We need a black eye for a small toy mouse, 400,000 a year, two to a toy. It closes a straight hole of 1.64 mm in the head's white ABS skin, which is 1.5 mm thick. The hole leans 44 degrees from the skin's normal, to the same amount on both sides of the head, because both holes are formed in one direction. On the slanted skin it shows as an oval about 2.3 mm long, and this must be hidden. Inside there are at least 3.6 mm of free depth along the hole. Cats will claw at the eye and children will pick at it, so leave nothing to get a nail under. One piece should serve left and right.

The hole's lean decides the form: a straight stem with a head set at 44 degrees to it, flat on the skin. The piece is symmetrical about the plane of that lean, so the same one fits both sides.

A head of 2.6 mm covers the 2.3 mm oval all round. It stands only 0.35 mm proud, with its edge rounded by 0.15 mm, so there is hardly anything to grip.

The stem is 1.5 mm thick, which leaves 0.07 mm all round for cement, and its tip is tapered to find the hole. At 2.8 mm long its middle comes out through the wall, which is 2.2 mm along the slant there. On the side where the rounded skin falls away, the wall reaches 3.2 mm down the stem, so there the tip ends inside the hole. Black ABS takes the same solvent cement as the head and needs no paint. The mould opens along the stem and parts at the rim of the slanted head.

The part in CadQuery (millimetres):

```python
"""Eye."""

from math import acos, cos, sin, sqrt
import cadquery as cq

WALL = 1.5
HEAD_R = 15.7
HEAD_ARC = 45
HEAD_ARC_X = 11
EYE_R, EYE_X, EYE_SPREAD, EYE_PROUD = 1.3, 26.7, 40, 0.35
EYE_STEM_R, EYE_STEM_L = 0.75, 2.8


def turned(points):
    """A polygon in the XZ plane, revolved."""
    return cq.Workplane("XZ").polyline(points).close().revolve(360, (0, 0, 0), (0, 1, 0))


def head_radius(x):
    return sqrt(HEAD_ARC ** 2 - (x - HEAD_ARC_X) ** 2) - (HEAD_ARC - HEAD_R)


EYE_NORMAL = cq.Vector(
    (
        cq.Location((0, 0, 0), (1, 0, 0), -EYE_SPREAD)
        * cq.Location((EYE_X - HEAD_ARC_X, 0, head_radius(EYE_X) + HEAD_ARC - HEAD_R))
    ).toTuple()[0]
).normalized()
EYE_TILT = acos(EYE_NORMAL.z)
EYE_FACE = cq.Plane(
    origin=(0, 0, 0),
    xDir=(cos(EYE_TILT), 0, -sin(EYE_TILT)),
    normal=(sin(EYE_TILT), 0, cos(EYE_TILT)),
)


def make_eye():
    stem = turned([
        (0, WALL),
        (EYE_STEM_R, WALL),
        (EYE_STEM_R, 0.3 - EYE_STEM_L),
        (EYE_STEM_R - 0.2, -EYE_STEM_L),
        (0, -EYE_STEM_L),
    ])
    above = cq.Workplane(EYE_FACE).rect(4 * WALL, 4 * WALL).extrude(2 * WALL)
    disc = (
        cq.Workplane(EYE_FACE)
        .circle(EYE_R)
        .extrude(EYE_PROUD)
        .faces(cq.selectors.DirectionMinMaxSelector(EYE_FACE.zDir))
        .edges()
        .fillet(0.15)
    )
    return stem.cut(above).union(disc)


result = make_eye()
```
